Each road wheel of our tracked rover is held down by an extension spring, and this post anchors the spring's fixed end. Eight per rover, 80 a year.

It stands in a reamed 4.00 mm hole through a 3 mm aluminium plate. The spring's eye is 4.2 mm inside, of 0.9 mm wire, and must lie with its middle 3.25 mm from the plate's outer face. A moving suspension arm passes 6.5 mm from that face, so nothing may reach it. The spring pulls sideways with up to 20 N and rocks a few degrees as the wheel rises. The eye has to go on by hand and stay on, in wet soil and grit.

Stainless 303 turns cleanly and resists rust in wet soil. Everything on the post is round, so one turning operation makes it.

The shank is 4.05 mm, a press fit of 0.05 in the plate, and as long as the plate is thick. A 5 mm collar, 1.75 mm high, stops it at the right depth and keeps the eye off the plate. Then comes a neck 3 mm across and 3 mm long, centred on the spring's line. The 4 mm head passes through the 4.2 mm eye, and once the spring pulls, the eye drops into the neck and can't slide back over it.

The head ends 6.25 mm from the plate, 0.25 mm short of the arm. At the foot of the neck, 20 N acts 1.5 mm away: 30 / 2.65 = 11 MPa, so the thin neck costs nothing.

The model, in FreeCAD:

```python
"""Spring post. Pressed into the side plate up to its collar; the spring's eye slips over its head and lies in its neck."""

import FreeCAD as App
import Part
from FreeCAD import Vector

LEAD_IN = 0.3
PIN_PRESS = 0.05
SIDE_Y = 74
SIDE_SHEET = 3
CRANK_Y = 80.5
POST_D = 4
POST_HEAD = 1.5
POST_NECK = 3
POST_NECK_D, POST_COLLAR_D = 3, 5  # under the spring's eye and behind it
SPRING_Y = (SIDE_Y + CRANK_Y) / 2

neck_z = SPRING_Y - SIDE_Y - POST_NECK / 2
head_z = neck_z + POST_NECK

pin = Part.makeCylinder((POST_D + PIN_PRESS) / 2, SIDE_SHEET, Vector(0, 0, -SIDE_SHEET))
neck = Part.makeCylinder(POST_NECK_D / 2, POST_NECK, Vector(0, 0, neck_z))
collar = Part.makeCylinder(POST_COLLAR_D / 2, neck_z)
head = Part.makeCylinder(POST_D / 2, POST_HEAD, Vector(0, 0, head_z))
post = pin.multiFuse([collar, neck, head]).removeSplitter()

rims = [
    e for e in post.Edges
    if abs(e.CenterOfMass.z + SIDE_SHEET) < 1e-4
    or abs(e.CenterOfMass.z - head_z - POST_HEAD) < 1e-4
]
post = post.makeChamfer(LEAD_IN, rims)

result = post
Part.show(result)
```
